Under the turntable of a welding positioner, carbon brushes carry the welding current. They wear, and are drawn out downward through an opening in the floor of the hollow beam that carries the table. This part closes the opening.

- Opening: 240 × 380 mm with 20 mm corners, in a flat steel floor 12 mm thick that may be tapped.
- Measured from the opening's centre along its short side, another cover begins at 175 mm.
- The beam tilts half a turn either way, so the part hangs, stands or lies on top.
- It keeps spatter and dust out, and stray tools away from live copper.
- It is opened a few times a year with a hand key.
- Yearly need: 40.

This is a flat cover, so 3 mm DC01 sheet, laser-cut and painted, is enough. It weighs 0.30 × 0.44 × 0.003 × 7,850 = 3.1 kg, which one person holds up with one hand while turning screws with the other.

The sheet is 300 × 440 mm and laps the opening by 30 mm on every side. That gives the screws solid floor to bite in and spatter a long way round. At 150 mm from the centre, its edge still leaves 25 mm to the next cover.

Four M6 screws at the corners, 272 × 412 mm apart, hold it in any position of the beam; their load is trivial. The holes are 6.6 mm and lie 16 mm outside the opening's edge, so the taps in the floor keep a sound wall. More screws would only slow down a brush change. The corners are rounded to 15 mm, since hands work close to them overhead.

CAD program (build123d, mm):

```python
"""Brush hatch."""

from types import SimpleNamespace as Sizes
from build123d import *

def grid_points(xs, ys):
    return [(x, y) for x in xs for y in ys]


def corner_points(width, height):
    return grid_points((-width / 2, width / 2), (-height / 2, height / 2))


CLEARANCE = {3: 3.2, 4: 4.5, 6: 6.6, 8: 9.0, 10: 11.0, 12: 13.5, 16: 17.5, 20: 22.0}
SHEET = 3
BRUSH_HATCH = Sizes(size=(300, 440), r=15, screws=corner_points(272, 412), opening=(240, 380), at=(0, 0))


def holes(points, diameter):
    """Through holes along z; a tapped one is drawn at its major diameter."""
    with Locations(*points):
        Hole(diameter / 2)


hatch = BRUSH_HATCH

with BuildPart() as cover:
    with BuildSketch():
        RectangleRounded(*hatch.size, hatch.r)
    extrude(amount=SHEET)
    holes(hatch.screws, CLEARANCE[6])

result = cover.part
```
